- Keeps a wound mainspring from running back: it lets the ratchet wheel turn anticlockwise only, seen from the dial.
- Datum: ratchet axis, x,y in mm.
- Ratchet: 25 ordinary involute gear teeth, module 0.4, tip radius 5.4, root radius 4.5.
- Pivot post: 1.46 mm across at (−3.2, −7.0), 0.8 mm high from the recess floor up to the dial, which keeps the part on.
- The recess leaves 2.5 mm all round a line from the post to (0.4, −7.0), and is open toward the ratchet.
- A 0.3 mm wire spring pushes in +y at (0.4, −8.0).
- Load: about 7 N at the teeth from the wound spring, up to 90 N for a moment after overwinding.
- It rides over every tooth at each winding, several thousand times a month.
- 10,000 a year.

Since the ratchet has gear teeth, not hooked ones, the click must be drawn in by its load. Its nose meets the wheel straight below the axis, 3.2 mm to the side of the post and about 2 mm above it. Run-back pushes the nose toward the post and turns it deeper into the teeth; winding pushes it out.

I stamp it from spring steel 0.7 mm thick, which leaves 0.1 mm under the dial. The nose tapers from 2.1 to 0.25 mm and reaches 0.8 mm into the teeth, 0.1 mm short of their root. Where it leaves the body it is 1.33 mm wide. 90 N acting 1 mm further out bends it at about 440 MPa, which spring steel bears.

The hub is 3.2 mm across with a 1.5 mm hole. A 2 mm wide heel runs on past the nose and gives the wire spring a flat edge to push on.

CAD program (CadQuery, mm):

```python
"""Click. The origin is the axis of the pivot post, which lies at (-3.2, -7.0) from the ratchet axis; the dial side is up."""

import cadquery as cq

STRONG = 0.4  # module of the winding teeth, which bear a hand's full twist on the crown
RATCHET = (25, 0, STRONG)
LEVER_T = 0.7
CLICK_REACH, CLICK_DROP, CLICK_HEEL, HEEL_R, CLICK_HUB, CLICK_POST, NOSE_BASE, NOSE_TIP = 3.2, 7, 3.6, 1, 3.2, 1.5, 2.1, 0.25


def tip_radius(teeth):
    return teeth[2] * (teeth[0] / 2 + min(1 + teeth[1], 1.1))


nose = CLICK_DROP - tip_radius(RATCHET) + 2 * STRONG

hub = cq.Workplane("XY").circle(CLICK_HUB / 2).extrude(LEVER_T)
heel = (
    cq.Workplane("XY")
    .center(CLICK_HEEL / 2, 0)
    .slot2D(CLICK_HEEL + 2 * HEEL_R, 2 * HEEL_R)
    .extrude(LEVER_T)
)
beak = (
    cq.Workplane("XY")
    .center(CLICK_REACH, 0)
    .polyline([(-NOSE_BASE / 2, 0), (NOSE_BASE / 2, 0), (NOSE_TIP / 2, nose), (-NOSE_TIP / 2, nose)])
    .close()
    .extrude(LEVER_T)
)
post = cq.Workplane("XY").circle(CLICK_POST / 2).extrude(LEVER_T)

result = hub.union(heel).union(beak).cut(post)
```
